This is the rotor shaft of a small servo motor that winds two ropes. z is measured from the motor's mounting face, positive toward the ropes.

- Rotor: 20 mm bore, from z -31 to -11, bonded on.
- Bearings: 17 mm bore at z -7 to -2, and 8 mm bore at -40.5 to -35.5.
- Encoder scale: 4 mm bore, from -44 to -41.3.
- The ropes wind on a 16 mm pinion in two halves. The outer half is a sleeve that starts at z 4.2 and sits on a drawn-cup roller clutch, 8 x 12 x 22, whose rollers run directly on the shaft. The inner half reaches from the front bearing to the sleeve and holds the first rope's end, a 2.4 mm ball on a 1.12 mm rope.
- Peak torque 1.8 N m. The ropes pull 300 N together, with their middle at most 17 mm out from the mounting face.
- Ten a year.

The clutch decides the steel. Its rollers need a hard, ground track, while the rope's anchor a few millimetres away has to be drilled and slit. Case-hardening steel allows both: 16MnCr5, turned in one piece, with only the 8 mm journal from z 4 to 27 hardened and ground.

That journal is also the weakest place. The ropes bend it at its root with 300 N x 13 mm = 3.9 N m, or 78 MPa on 50 mm³, which this steel carries easily.

The inner half of the pinion is turned on the shaft, so it needs no joint of its own. The ball lies in a leaning pocket behind a 1.2 mm slit, and the pull draws it down. A 24 mm collar between rotor and front bearing gives the rotor a shoulder to bond against. Its seat is 19.96 mm, which leaves a thin film for the adhesive.

The model, in build123d:

```python
"""Elbow motor shaft; the rope's groove in the pinion is left off."""

import math
from build123d import *

LEAD_IN = 0.3
SLIP = 0.04
BEARINGS = {"684": (4, 9, 4), "688": (8, 16, 5), "6800": (10, 19, 5), "6801": (12, 21, 5), "6803": (17, 26, 5), "6804": (20, 32, 7),
            "6805": (25, 37, 7), "71805": (25, 37, 7), "6004": (20, 42, 12), "6005": (25, 47, 12), "6205": (25, 52, 15),
            "6705": (25, 32, 4), "6707": (35, 44, 5), "6812": (60, 78, 10), "6816": (80, 100, 10)}
SEATS = {code: (round(bore + 0.004 + bore / 4000, 3), round(outside - 0.004 - bore / 4000, 3), width) for code, (bore, outside, width) in BEARINGS.items()}  # light presses
ROPE_1, ROPE_2, ROPE_DIFF, ROPE_WRIST, ROPE_WRIST_DIFF = 1.12, 1.37, 2.38, 0.7, 0.9
BALL_ENDS = {ROPE_1: (2.4, 1.2), ROPE_2: (4.8, 2.8), ROPE_DIFF: (4.8, 2.5), ROPE_WRIST: (1.8, 1), ROPE_WRIST_DIFF: (1.8, 1)}  # ball, slit; a doubled rope has one ball
BALL_SUNK, POCKET_LEAN = 0.6, 25  # a ball's middle under the drum's face, in ball diameters
STACK = (-30, -12)
MOTOR_PINION_D = 16
JOURNAL_D = 8
JOURNAL_Z = (4, 27)


def steps(z, *lengths):
    """A turned line from z on: each length is (diameter, where it ends)."""
    line = []
    for d, end in lengths:
        line += [(d / 2, z), (d / 2, end)]
        z = end
    return line


def outline(points, plane=Plane.XY):
    """A face with straight edges that looks along the plane's normal."""
    face = Face(Wire.make_polygon(points))
    return plane * (face if face.normal_at().Z > 0 else Face(Wire.make_polygon(points[::-1])))


def turned(outside, inside=None, lead=LEAD_IN):
    """Half the section of a turned piece, with a lead-in on each square outer corner whose sides are both longer than three leads."""
    line = [Vector(p) for p in outside + (inside or [(0, outside[0][1]), (0, outside[-1][1])])[::-1]]
    points = []
    for before, p, after in zip(line[-1:] + line, line, line[1:] + line[:1]):
        a, b = p - before, after - p
        broken = lead and p.X > 0 and min(a.length, b.length) > 3 * lead and a.normalized().cross(b.normalized()).Z > 0.99
        points += [p - a.normalized() * lead, p + b.normalized() * lead] if broken else [p]
    return outline(points, Plane.XZ)


def tangent(a, b):
    """Ends of the outer tangent from circle a to circle b, each (x, y, radius), going anticlockwise."""
    angle = math.atan2(b[1] - a[1], b[0] - a[0]) - math.acos((a[2] - b[2]) / math.dist(a[:2], b[:2]))
    return [Vector(x + r * math.cos(angle), y + r * math.sin(angle)) for x, y, r in (a, b)]


def belt_edges(circles):
    """Lines and arcs of a taut line laid anticlockwise round circles; radius 0 is a corner."""
    runs = [tangent(a, b) for a, b in zip(circles, circles[1:] + circles[:1])]
    path = []
    for (start, end), (following, _) in zip(runs, runs[1:] + runs[:1]):
        path.append(Edge.make_line(start, end))
        if (following - end).length > 1e-6:
            path.append(Edge.make_tangent_arc(end, end - start, following))
    return path


def wrapped(circles, z=0, grow=0):
    """The face inside that line."""
    return Pos(0, 0, z) * Face(Wire(belt_edges([(x, y, r + grow) for x, y, r in circles])))


def drill(places, d, depth, thread=0, thread_depth=0, sink=0, ream=False, flat=False):
    """Drilled holes, with the drill's point; tapped, countersunk, reamed or flat-bottomed where asked."""
    wall = [(thread / 2, 0), (thread / 2, -thread_depth), (d / 2, -thread_depth)] if thread else [(d / 2, 0)]
    if sink:
        wall = [(sink / 2, 0), (d / 2, (d - sink) / 2)]
    tool = Solid.revolve(outline([(0, 0), *wall, (d / 2, -depth), (0, -depth - (0 if flat else 0.3 * d))], Plane.XZ), 360, Axis.Z)
    add([place * tool for place in places], mode=Mode.SUBTRACT)


def slit(place, width, length, depth):
    """A milled slit with a level floor, along x from the origin of place."""
    extrude(place * wrapped([(0, 0, width / 2), (length, 0, width / 2)], 0.5), -depth - 0.5, mode=Mode.SUBTRACT)


def anchor(rope, d, z, hand, angle=90, skew=0, deeper=0, through=0):
    """Keyhole for a rope's ball end in a drum. The pocket leans, so that the pull draws the ball down behind the sides of a slit that only the rope can pass.
    The rope leaves anticlockwise if hand is 1, and skew toward +z."""
    ball, width = BALL_ENDS[rope]
    sunk, skew, lean = BALL_SUNK * ball + deeper, math.radians(skew), math.radians(POCKET_LEAN)
    floor, mouth, behind = sunk + rope / 2, round(sunk / math.cos(lean) + 0.3 * ball, 1), deeper * math.tan(lean)
    place = Rot(0, 0, angle) * Plane((d / 2, 0, z), (0, hand * math.cos(skew), math.sin(skew)), (1, 0, 0)).location
    drill([place * Pos(0, 0, -sunk) * Rot(0, -POCKET_LEAN, 0) * Pos(0, 0, mouth)], ball + 0.1, mouth + 0.3 * ball + through)
    slit(place * Pos(-behind, 0), width, behind + math.sqrt(floor * (d - floor)) / math.cos(skew) + width / 2, floor)


def motor_shaft_section(longer, deeper, stock=0):
    start, end = (z + longer for z in JOURNAL_Z)
    return turned(steps(-44.5 - deeper, (4, -41 - deeper), (SEATS["688"][0], -35.5 - deeper), (10.4, -32 - deeper), (20 - SLIP, STACK[1] + 1), (24, -8), (19.6, -7),
                        (SEATS["6803"][0], -1), (MOTOR_PINION_D, start), (JOURNAL_D + 2 * stock, end)))


longer = 0
deeper = 0

with BuildPart() as shaft:
    revolve(motor_shaft_section(longer, deeper))
    anchor(ROPE_1, MOTOR_PINION_D, 1.2, 1)

result = shaft.part
```
